This is the front half of a round floor robot's outer wall. It takes the knocks and passes them to sensors. Datum: the robot's vertical axis and the floor; the front is at 270 degrees.

- Outside radius 175 mm, front half only, from 24.8 to 81.7 mm above the floor.
- It moves 4 mm back, or 2 mm back and 2 across. The fixed top panel has a radius of 163; a trim ring beside it, its edge rounded by 0.8, reaches radius 168 and height 79.2.
- Two strips are held against its lower edge (height 24.8) by six 2 mm screws at radius 170.4, at 184, 207, 244.6, 298, 326 and 356 degrees. They reach 6.4 mm above that edge. The strips slide between fixed parts, with 0.2 mm of play above and below.
- A camera bezel, 130 x 43 with 8 mm corners, is centred at the front, 50.5 high. It is welded to the wall's inner face by a flange about 2 mm wide.
- A sensor looks out at 199 degrees, 49.5 high, through a 13 x 31 clear view.
- A brush arm, 36 wide and 35.7 high at its top, swings out beneath, around 228 degrees.
- Hits: 4 kg at 0.3 m/s.
- 200,000 a year.

The part is a thin half ring that must survive daily knocks and look good, so it is moulded in ABS. The wall is about 2.3 mm thick at the foot and thins toward the top.

At the top the wall turns inward to a lip at radius 169. Its underside slopes from 80.3 down to 79.55 at the wall. After 4 mm of travel it clears the trim ring by about 0.5 mm, and the lip stands 2 mm off the panel. The strips can sink by their 0.2 mm of play, which leaves about 0.3 mm with the bumper at its lowest. Were the underside 0.4 mm lower, the lip would then rub on the ring at the end of a head-on push. At its edge the lip is 1.4 mm thick. The lip is an undercut, so one slide forms the inside.

Six bosses stand inside the lower edge. Their blind holes end 6.6 mm up, just past the screw tips. A solid boss would join the wall over up to 4.4 mm, nearly twice the wall's thickness, and sink marks would show outside. So each has a slot from below between hole and wall, 0.8 mm wide at its mouth (radius 172.3 to 173.1), 3 long and 6.6 deep. It leaves 1.9 mm of wall outside it and joins under 0.8 mm thick at its ends; the strips hide it.

The arm's notch is open at the bottom, with rounded upper corners because a sharp one would start a crack. The sensor opening flares outward to about 18 x 36 mm, which keeps its edge out of the view. The bezel's opening has 0.1 mm of play all round. Only 4.1 mm of wall is left beneath it, so the ring can take knocks only with the bezel welded in. Two more slides form these two openings.

The model, in FreeCAD:

```python
"""Bumper."""

import FreeCAD as App
import Part
from FreeCAD import Vector
from math import atan2, cos, degrees, radians, sin, tan

RADIUS = 175
DRAFT = 1
TALL_DRAFT = 0.6
TOP = 82
SKIRT_IN = 172.6
BUMPER_Z = 24.8
BOSS_TOP = 32.5
STRIP_SCREW_R, STRIP_SCREWS = 170.4, (244.6, 298, 326, 356, 184, 207)
NOTCH_ANGLE, NOTCH_TOP = 228, 39.5
EDGE_ANGLE, EDGE_Z = 199, 49.5
BEZEL_Z = 50.5
BEZEL_W = 130
BEZEL_H = 43
PILOT_20 = 1.55

ORIGIN, X, Z = Vector(0, 0, 0), Vector(1, 0, 0), Vector(0, 0, 1)


def polar(r, angle, about=(0, 0)):
    return about[0] + r * cos(radians(angle)), about[1] + r * sin(radians(angle))


def outline(*corners):
    """A polygon; a third number rounds that corner."""
    points, runs = [Vector(c[0], c[1], 0) for c in corners], []
    for k, (p, corner) in enumerate(zip(points, corners)):
        radius = corner[2] if len(corner) > 2 else 0
        if not radius:
            runs.append([p])
            continue
        a = points[k - 1] - p
        b = points[(k + 1) % len(points)] - p
        a.normalize()
        b.normalize()
        half = a.getAngle(b) / 2
        middle = a + b
        middle.normalize()
        runs.append([p + a * (radius / tan(half)), p + middle * (radius / sin(half) - radius), p + b * (radius / tan(half))])
    edges = []
    for run, following in zip(runs, runs[1:] + runs[:1]):
        if len(run) == 3:
            edges.append(Part.Arc(*run).toShape())
        if (following[0] - run[-1]).Length > 1e-6:
            edges.append(Part.LineSegment(run[-1], following[0]).toShape())
    return Part.Wire(edges)


def oblong(w, h, r=0, at=(0, 0), angle=0):
    wire = outline((-w / 2, -h / 2, r), (w / 2, -h / 2, r), (w / 2, h / 2, r), (-w / 2, h / 2, r))
    return wire.rotated(ORIGIN, Z, angle).translated(Vector(at[0], at[1], 0))


def capsule(a, b, d):
    """Two circles and their tangents."""
    way = degrees(atan2(b[1] - a[1], b[0] - a[0]))
    tail = [Vector(*polar(d / 2, way + t, a), 0) for t in (90, 180, 270)]
    head = [Vector(*polar(d / 2, way + t, b), 0) for t in (-90, 0, 90)]
    return Part.Wire([
        Part.Arc(*tail).toShape(),
        Part.LineSegment(tail[2], head[0]).toShape(),
        Part.Arc(*head).toShape(),
        Part.LineSegment(head[2], tail[0]).toShape(),
    ])


def blend(lower, z0, upper, z1):
    return Part.makeLoft([lower.translated(Vector(0, 0, z0)), upper.translated(Vector(0, 0, z1))], True, True)


def prism(profile, z0, z1, draft=DRAFT):
    """An extrusion that has the outline's size at z0 and narrows toward z1; profile(inset) draws the outline."""
    return blend(profile(0), z0, profile(abs(z1 - z0) * tan(radians(draft))), z1)


def lathe(profile, a0=0, a1=360):
    """A profile of (radius, z) corners, revolved about an upright axis."""
    face = Part.Face(outline(*profile)).rotated(ORIGIN, X, 90)
    return face.revolve(ORIGIN, Z, a1 - a0).rotated(ORIGIN, Z, a0)


def along_y(shape):
    """Turns outlines in (x, z), extruded toward the front, -y."""
    return shape.rotated(ORIGIN, X, 90)


LIP_INSIDE = [(169, 80.3), (SKIRT_IN - 0.6, 79.55), (SKIRT_IN, 78.7)]  # clears the trim ring even when the strips sink


def arm_notch():
    flare = lambda w: outline((158, -w + 7), (182, -w - 7), (182, w + 7), (158, w - 7))
    arch = lathe([(160, 20), (180, 20), (180, NOTCH_TOP + 3), (160, NOTCH_TOP - 3.5)], a0=-30, a1=30)
    notch = arch.common(blend(flare(41), 20, flare(32), NOTCH_TOP + 8)).Solids[0]
    corners = [e for e in notch.Edges if e.BoundBox.ZMin > 30 and e.BoundBox.ZLength > 3]
    return notch.makeFillet(3.5, corners).rotated(ORIGIN, Z, NOTCH_ANGLE)


def edge_opening():
    slot = lambda inset: capsule((0, EDGE_Z - 9), (0, EDGE_Z + 9), 21 - 2 * inset)
    return along_y(prism(slot, RADIUS + 1, SKIRT_IN - 0.8, 48)).rotated(ORIGIN, Z, EDGE_ANGLE - 270)


def screw_boss(a):
    profile = lambda inset: capsule(polar(STRIP_SCREW_R, a), polar(STRIP_SCREW_R + 1.2, a), 4.8 - 2 * inset)
    return prism(profile, BOSS_TOP, BUMPER_Z)


def sink_slot(a):
    profile = lambda inset: oblong(0.8 - 2 * inset, 3 - 2 * inset, 0.3 - inset, polar(SKIRT_IN + 0.1, a), a)
    return prism(profile, BUMPER_Z, BOSS_TOP - 1.1, TALL_DRAFT)


bumper = lathe([(SKIRT_IN + 0.15, BUMPER_Z), (RADIUS, BUMPER_Z), (RADIUS - 0.55, 81.7, 3.6), (169, 81.7, 0.6), *LIP_INSIDE, (SKIRT_IN, BOSS_TOP)], a0=180.6, a1=359.4)

lean = (TOP - BUMPER_Z) * tan(radians(TALL_DRAFT))
front = Part.Face(Part.makePolygon([
    Vector(-180, -180, BUMPER_Z),
    Vector(-180, -1.9, BUMPER_Z),
    Vector(-180, -1.9 - lean, TOP),
    Vector(-180, -180, TOP),
    Vector(-180, -180, BUMPER_Z),
])).extrude(Vector(360, 0, 0))
bumper = bumper.common(front)

bumper = bumper.fuse([screw_boss(a) for a in STRIP_SCREWS]).removeSplitter()
pilots = [
    Part.makeCylinder(PILOT_20 / 2, BOSS_TOP - 1.1 - (BUMPER_Z - 1), Vector(*polar(STRIP_SCREW_R, a), BUMPER_Z - 1))
    for a in STRIP_SCREWS
]
bumper = bumper.cut(pilots)
bumper = bumper.cut([sink_slot(a) for a in STRIP_SCREWS])  # slots that keep sink marks off the outside
bumper = bumper.cut([arm_notch(), edge_opening()])

bezel = Part.Face(oblong(BEZEL_W + 0.2, BEZEL_H + 0.2, 8.1, (0, BEZEL_Z)))
bumper = bumper.cut(along_y(bezel.translated(Vector(0, 0, 150)).extrude(Vector(0, 0, 30))))

result = bumper.removeSplitter()
Part.show(result)
```
